- Carries a sheet cover across the end of a machine bed.
- Datum: the middle of the bed's width, and the end faces of the bed's steel frame.
- The frame offers flat steel faces on both sides, from 900 to 1080 out from the middle. Between them is open space.
- The cover's inner face lies 32 mm beyond the frame. Its M6 screws are at 0 and ±1047.
- One of the covers has folded sides whose inner faces are at ±1083.
- Someone may lean on the cover with 500 N at mid-width.
- Indoors, wood dust, painted with the frame.
- 1000 a year.

The bar has to bridge 1800 mm of open frame and bring a threaded face out by 32 mm. A solid flat of 40 x 32 does both at once. It is S235, sawn to 2150 mm and welded to the frame at each end; that length stays 8 mm clear of the cover's folded sides.

With 500 N in the middle, and the ends taken as free to turn, the stress is 500 x 1800 / 4 / (40 x 32² / 6) = 33 MPa. The bar gives 2.7 mm at most, and less with welded ends.

The three M6 threads are blind and 14 mm deep, over twice the screw's diameter, so there is no need to tap through 32 mm. They are drilled in a jig.

CAD program (build123d, mm):

```python
"""End batten."""

from build123d import *

X = Vector(1, 0, 0)
Z = Vector(0, 0, 1)
CUT = Mode.SUBTRACT


def row(pitch, count, middle=0):
    """Evenly spaced places about a middle."""
    return [middle + (k - (count - 1) / 2) * pitch for k in range(count)]


def pair(half, middle=0):
    return [middle - half, middle + half]


def grid(xs, ys, zs):
    """Every point that these coordinates give; each is a number or a list."""
    xs, ys, zs = (v if isinstance(v, (list, tuple)) else [v] for v in (xs, ys, zs))
    return [Vector(x, y, z) for x in xs for y in ys for z in zs]


PITCH = {3: 0.5, 4: 0.7, 5: 0.8, 6: 1, 8: 1.25, 10: 1.5, 12: 1.75, 16: 2}
SHEET = 2
BED_END, FRAME_Y = 2150, 1080
LEG_W = 140
LEG_PITCH = 1364
LEG_X = row(LEG_PITCH, 4)
FRAME_END = LEG_X[-1] + LEG_W / 2
BATTEN_W = 40
END_SCREW_Y = 1047
END_BATTEN_T = BED_END - SHEET - FRAME_END


def on(origin, z_dir=Z, x_dir=None):
    """The place whose Z and X point these ways."""
    return Location(Plane(origin, x_dir=x_dir, z_dir=z_dir))


def block(xs, ys, zs, mode=Mode.ADD):
    """A box between these pairs of coordinates."""
    with Locations((min(xs), min(ys), min(zs))):
        Box(*(abs(a - b) for a, b in (xs, ys, zs)), align=Align.MIN, mode=mode)


def bosses(points, d, length, way=Z, mode=Mode.ADD):
    """Cylinders that start at the points and run that way."""
    with Locations(*[on(p, way) for p in points]):
        Cylinder(d / 2, length, align=(Align.CENTER, Align.CENTER, Align.MIN), mode=mode)


def holes(points, d, depth, face=Z):
    """Holes into the face that looks that way; at a thread's own size they are tapped."""
    bosses(points, d, depth, -face, CUT)


def tapped(points, m, depth, face=Z):
    """Blind threads, with the tap drill's run-out and point."""
    core, drilled = m - PITCH[m], depth + 3 * PITCH[m]
    holes(points, m, depth, face)
    holes(points, core, drilled, face)
    with Locations(*[on(Vector(p) - face * drilled, -face) for p in points]):
        Cone(core / 2, 0, 0.3 * core, align=(Align.CENTER, Align.CENTER, Align.MIN), mode=CUT)


with BuildPart() as part:
    block((0, END_BATTEN_T), pair(FRAME_Y - 5), pair(BATTEN_W / 2))
    tapped(grid(END_BATTEN_T, row(END_SCREW_Y, 3), 0), 6, 14, X)

result = part.part
```
